A drone's flight controller sits above a gap between two level plates and needs something to stand on.

Measured from the middle of the gap:
- The plates begin 43 mm fore and aft. They have M3 threads at (±19, ±52).
- The controller is 44 x 84 mm and weighs 33 g. It stands on four foam pads, 12 x 16 mm, centred at (±15, ±32), which are stuck down.
- The foot of a switch post, 47 x 10 mm, shares the two rear threads and stands on top of this part.
- A hard landing stops everything at 176 m/s².
- It must come off from above with four screws.
- Build 100 a year, as light as is sensible.

All the faces it meets are level, so a flat plate does the job. I route it from 2 mm phenolic laminate, which is light, stiff and insulating, and needs no tool of its own.

It measures 50 x 114 mm. That takes it 14 mm onto each plate and leaves 5 mm from the screws' centres to its ends. The four holes are 3.4 mm, and the corners are rounded by 6 mm.

A window of 36 x 44 mm between the pads takes out about 4 g. Its edge stays 2 mm from them. That leaves a strip 7 mm wide on each side. In a hard landing the controller presses with 0.033 kg x 176 = 6 N, half at each end, 20 mm from the screws. The two strips together have a section modulus of 9.3 mm³, so 60 N mm bends them at only 6 MPa.

The part in CadQuery (millimetres):

```python
"""Controller tray."""

import cadquery as cq

M3_CLEAR = 3.4
CORNERS = ((-1, -1), (1, -1), (1, 1), (-1, 1))  # signs of x and y at the four corners
PLATE_T = 2
TRAY, TRAY_WINDOW, TRAY_SCREW = (50, 114), (36, 44), (19, 52)
PLATE_R = 6


def four(x, y):
    return [(sx * x, sy * y) for sx, sy in CORNERS]


TRAY_SCREWS = four(*TRAY_SCREW)

window = cq.Workplane("XY").rect(*TRAY_WINDOW).extrude(PLATE_T).edges("|Z").fillet(PLATE_R)

result = (
    cq.Workplane("XY")
    .rect(*TRAY)
    .extrude(PLATE_T)
    .edges("|Z")
    .fillet(PLATE_R)
    .cut(window)
    .cut(cq.Workplane("XY").pushPoints(TRAY_SCREWS).circle(M3_CLEAR / 2).extrude(PLATE_T))
)
```
